A rack drawer's keyboard rides on this tray between two flat slides. Datum, tray home: x from the middle, y back from the rack ears, z up from the underside (mm).
- Slides, 27 wide and 8.5 deep: moving members' top z 10.5, x ±188, y 8–636; M3 at y 25/190/410/520/625. Travel 400 forward; fixed members start at y 8.
- Top plate's standoffs end at z 3: M3 at x ±160, y 20/75/235/335/460; x 5, y 45/390. Keyboard: M3 at x ±140, y 110/205.
- Catch noses, 1 thick, pass x ±172 at y 395–407.5, z 6.75; their spring studs, M3, at x ±140, y 426.
- Harness tied at x −60, y 370; its arms swing within x ±140 behind y 416.
- The screen carriage's wall (rear face y 419, z 17–42) must hold the tray home. A latch bar passes at z 32.
- 100 N at y −52.
- 2,000 a year.

Drawn out, the tray is a cantilever: 100 N x 460 mm is 46 N·m at the front of the fixed members, and the slides are only 8.5 mm deep. So the sides run on behind the keyboard as two tails over the slides, each with a wall rising to z 29, 3 mm under the latch bar.

Behind y 470 a tail is a plain angle, 25 x 18.5 x 1 mm, of about 94 mm³. Half of the 33.5 N·m left there gives some 180 MPa without the slide's help. I choose S355 for that; 1 mm keeps the module thin.

The tails' walls start at y 419.5, so they meet the carriage's wall after 0.5 mm and the keyboard cannot leave first. The floor hangs between the slides at z 2 to 3 and is cut away between the tails, where the cable arms swing. Short ribs there hold the catch-spring studs, and slots in the webs let the noses through. It is lasered, folded and powder coated.

The model, in FreeCAD:

```python
"""Tray. Its tails stiffen the flat slides when it stands right out, and meet the carriage, so that the keyboard can't pass the screen."""

import FreeCAD as App
import Part
from FreeCAD import Vector

SIDES = (1, -1)  # right, left
THIN = 1
PLATE = 2
M3 = 3
M3_CLEAR = 3.4
LOWER = (27, 8.5)
SLIDE_X = 188
BOARD_OUT = 400
LOWER_FIXED = (8, 640)
TRAY_SCREWS = (25, 190, 410, 520, 625)
TRAY_Z = 2
TRAY_X = 172
TRAY_Y = (2, 416)
TRAY_EDGE, STEP_Z, LIP_TOP, FRONT_LIP = 200, PLATE + LOWER[1], 12, 145
TAIL_X, TAIL_Y, TAIL_TOP = 140, (419.5, 470, 636), 29  # y: the tails' walls begin, their floors end, they end
DECK_REAR = 400
LEVER_AT = (160, 335)
LEVER_Z = (STEP_Z + THIN + 0.6, 6.75)
NOSE_Y, LEVER_SPRING_Y = (395, LOWER_FIXED[0] + BOARD_OUT - 0.5), 426
DECK_POSTS = [*[(s * LEVER_AT[0], y) for s in SIDES for y in (20, 75, 235, LEVER_AT[1], 460)], (5, 45), (5, 390)]
KEYBOARD_SCREWS = [(s * 140, y) for s in SIDES for y in (110, 205)]
HUB_X = {"main": -60, "keyboard": -10, "touchpad": 50, "mouse": 120, "lamp": 150}


def span(middle, size):
    return middle - size / 2, middle + size / 2


def block(x, y, z):
    """A box between two x, two y and two z."""
    size = [abs(b - a) for a, b in (x, y, z)]
    return Part.makeBox(*size, Vector(min(x), min(y), min(z)))


def fold(axis, points, t, ends):
    """Sheet whose middle follows the points, bent about lines along an axis, from end to end."""
    start, length = min(ends), abs(ends[1] - ends[0])
    along = Vector(length, 0, 0) if axis == "X" else Vector(0, length, 0)

    def place(p):
        return Vector(start, p.x, p.y) if axis == "X" else Vector(p.x, start, p.y)

    points = [Vector(x, y, 0) for x, y in points]
    lefts = [Vector(a.y - b.y, b.x - a.x, 0).normalize() for a, b in zip(points, points[1:])]
    corners = [
        (point, (a + b) * (t / 2 / (1 + a.dot(b))), a.cross(b).z)
        for point, a, b in zip(points, lefts[:1] + lefts, lefts + lefts[-1:])
    ]
    outline = [point - mitre for point, mitre, _ in corners] + [point + mitre for point, mitre, _ in corners[::-1]]
    section = Part.makePolygon([place(p) for p in outline + outline[:1]])
    sheet = Part.Face(section).extrude(along)
    for point, mitre, turn in corners[1:-1]:
        for s in SIDES:
            middle = place(point + mitre * s) + along * 0.5
            edges = [edge for edge in sheet.Edges if (edge.CenterOfMass - middle).Length < 0.001]
            sheet = sheet.makeFillet(t + (t if s * turn < 0 else 0), edges)
    return sheet


x, wall, low, high = TRAY_X - THIN / 2, TRAY_EDGE - THIN / 2, TRAY_Z + THIN / 2, STEP_Z + THIN / 2
front, rib = TRAY_Y[0] + THIN / 2, TAIL_X + THIN / 2

tray = (
    fold("Y", [(-TRAY_EDGE, high), (-x, high), (-x, low), (x, low), (x, high), (TRAY_EDGE, high)], THIN, (TRAY_Y[0], TAIL_Y[1]))
    .cut(block(span(0, 2 * TAIL_X + 6), (TRAY_Y[1], TAIL_Y[1]), span(low, THIN)))
    .cut(block(span(0, 2 * FRONT_LIP + 4), (TRAY_Y[0], front + 3), span(low, THIN)))
    .fuse(fold("X", [(front + 4, low), (front, low), (front, LIP_TOP)], THIN, span(0, 2 * FRONT_LIP)))
)
for s in SIDES:
    tray = (
        tray.cut(block((s * (wall - 3), s * TRAY_EDGE), (TAIL_Y[0] - 2, TAIL_Y[1]), span(high, THIN)))
        .fuse(fold("Y", [(s * (TRAY_X + 3), high), (s * wall, high), (s * wall, TAIL_TOP)], THIN, TAIL_Y[::2]))
        .fuse(fold("Y", [(s * (rib + 4), low), (s * rib, low), (s * rib, LIP_TOP)], THIN, TAIL_Y[:2]))
        .cut(block(span(s * x, 2), (NOSE_Y[0] - 1, NOSE_Y[1] + 0.5), span(LEVER_Z[1], 1.6)))
    )
tray = tray.removeSplitter()

screws = DECK_POSTS + KEYBOARD_SCREWS + [(s * SLIDE_X, y) for s in SIDES for y in TRAY_SCREWS]
ties = [(HUB_X["main"] + s * 4, DECK_REAR - 30) for s in SIDES]  # for the harness's tie
tray = tray.cut([Part.makeCylinder(M3_CLEAR / 2, TAIL_TOP, Vector(*at, 0)) for at in screws + ties])
tray = tray.cut(
    Part.makeCylinder(M3 / 2, 2 * (rib + 4), Vector(-rib - 4, LEVER_SPRING_Y, LEVER_Z[1]), Vector(1, 0, 0))
)

result = tray.removeSplitter()
Part.show(result)
```
